The deck closes the top of a small throwable robot's hull and gives its folded tail arm a place to lie. Datum: hull centre, x left, y aft, z up; mm.

- Hull seat at z = 27, 128 wide, in a recess 144 long.
- Gasket centre line 113 × 128, corner radius 8.5; it stands 0.3 above the seat.
- M2.5 threads in the hull at x ±60.4, y 0, ±34, ±68, and at x ±22, y ±68.
- Folded arm: x -3 to 16, top at z = 33, underside rising from 28.8 at y = 72 to 30.5 at y = -68. It rests on a 2 mm pad at y = -64 and can press it with 31 N.
- Power button at (28.5, 49) and charging socket at (45.5, 49): M10 threads, flat 4.4 from the axis toward +x, heads 14 and 17 across.
- Leads below reach z = 26; nothing above z = 37.
- 1 m of water, 600 g shocks, -40 to 55 °C.
- 300 a year.

The seal and the arm set this plate's shape. It is milled from 6061-T6 and black anodised, 6 mm thick and 143.6 long, which leaves 0.2 at each end of the recess.

A channel 22 wide runs the whole length, 1.5 clear of the arm on each side. Its floor, at z = 28.5, is 1.5 thick and passes 0.3 under the arm's root. Bevelled lips lead the arm in.

Elsewhere the underside is hollowed to save mass, which leaves a skin of 1 mm under the shallow top panel. Along the sides a 3 mm land remains over the gasket. The 14 countersunk screws stand at most 44 apart, so that the land stays pressed on the gasket; their heads lie flush.

The two fittings clamp the 1 mm panel. Their D-shaped holes, 10.2 across with a flat at 4.5, stop them turning while the nuts are tightened from below.

The part in CadQuery (millimetres):

```python
"""Deck."""

import math
import cadquery as cq

HALF_W, HALF_H = 64, 33
WALL = 1.5
DECK_Y, SEAT_Z = 72, 27
ROOM_X, ROOM_Y, ROOM_R = 54.5, 62, 6.5
BOSS_X = 22
DECK_BOLT_X, DECK_BOLT_Y = 60.4, 68
DECK_BOLTS = [(s * DECK_BOLT_X, k * DECK_BOLT_Y / 2) for s in (-1, 1) for k in range(-2, 3)] + [(s * BOSS_X, e * DECK_BOLT_Y) for s in (-1, 1) for e in (-1, 1)]
BAYS = [(-54, -26), (-18, 18), (26, 54)]  # lightening pockets between the screw bosses
CHANNEL_X0, CHANNEL_X1, CHANNEL_Z = -4.5, 17.5, 28.5
PANEL_X, PANEL_Y, PANEL_Z, PANEL_T, PANEL_SEAM = 57, 62, 32.5, 1, -50
BUTTON_AT, SOCKET_AT = (28.5, 49), (45.5, 49)
FITTING_D = 10
FITTING_FLAT = 4.4
THREADS = {2: (0.4, 2.2, 3.8, 1.5), 2.5: (0.45, 2.7, 4.5, 2), 3: (0.5, 3.4, 5.5, 2.5), 4: (0.7, 4.5, 7, 3), 5: (0.8, 5.5, 8.5, 4)}


def level(z):
    """A plane with x and y on it, facing up."""
    return cq.Workplane("XY", origin=(0, 0, z))


def pocket(x0, x1, y0, y1, r, z, height):
    """Cutter for a pocket between limits, with rounded corners, from z up."""
    return (
        level(z)
        .center((x0 + x1) / 2, (y0 + y1) / 2)
        .rect(abs(x1 - x0), abs(y1 - y0))
        .extrude(height)
        .edges("|Z")
        .fillet(r)
    )


def flatted(d, flat, z, height):
    """Cutter for a round with a flat at this distance along x, from z up."""
    half = math.sqrt((d / 2) ** 2 - flat**2)
    return level(z).moveTo(flat, half).threePointArc((-d / 2, 0), (flat, -half)).close().extrude(height)


half_l = DECK_Y - 0.2
deck = level(SEAT_Z).rect(2 * HALF_W, 2 * half_l).extrude(HALF_H - SEAT_Z)

# the channel that the tail lies in, with bevelled lips
channel = (
    cq.Workplane("XZ")
    .polyline([
        (CHANNEL_X0, CHANNEL_Z),
        (CHANNEL_X1, CHANNEL_Z),
        (CHANNEL_X1, HALF_H - 1.5),
        (CHANNEL_X1 + 1.5, HALF_H),
        (CHANNEL_X0 - 1.5, HALF_H),
        (CHANNEL_X0, HALF_H - 1.5),
    ])
    .close()
    .extrude(DECK_Y, both=True)
)
deck = deck.cut(channel)

# shallow panel inside the rim, with a step across its left half, and the pockets along both ends
panel = (
    level(PANEL_Z)
    .polyline([
        (-PANEL_X, -PANEL_Y),
        (CHANNEL_X1, -PANEL_Y),
        (CHANNEL_X1, PANEL_SEAM),
        (PANEL_X, PANEL_SEAM),
        (PANEL_X, PANEL_Y),
        (-PANEL_X, PANEL_Y),
    ])
    .close()
    .extrude(1)
    .edges("|Z")
    .edges("<X or >X")
    .fillet(ROOM_R)
)
deck = deck.cut(panel)
for x0, x1 in (BAYS[0], (BAYS[1][0], CHANNEL_X0 - 4), BAYS[2]):
    for e in (-1, 1):
        deck = deck.cut(pocket(x0, x1, e * 64.4, e * 70, 2.7, SEAT_Z + WALL, HALF_H))

# hollow underside
hollow = PANEL_Z - PANEL_T - SEAT_Z
for x0, x1 in ((-ROOM_X - 0.5, CHANNEL_X0 - 1.6), (CHANNEL_X1 + 1.6, ROOM_X + 0.5)):
    deck = deck.cut(pocket(x0, x1, -ROOM_Y - 0.5, ROOM_Y + 0.5, ROOM_R + 0.5, SEAT_Z, hollow))
side_pockets = (
    level(SEAT_Z)
    .rarray(58 + 63, DECK_BOLT_Y / 2, 2, 4)
    .rect(63 - 58, DECK_BOLT_Y / 2 - 2 * 3.5)
    .extrude(hollow)
    .edges("|Z")
    .fillet(2.2)
)
deck = deck.cut(side_pockets)

# holes of the ISO 10642 countersunk screws
deck = (
    deck.copyWorkplane(level(HALF_H))
    .pushPoints(DECK_BOLTS)
    .cskHole(THREADS[2.5][1], 2 * 1.12 * 2.5, 90)
)

fitting = flatted(FITTING_D + 0.2, FITTING_FLAT + 0.1, SEAT_Z, HALF_H)
for x, y in (BUTTON_AT, SOCKET_AT):
    deck = deck.cut(fitting.translate((x, y, 0)))

result = deck
```
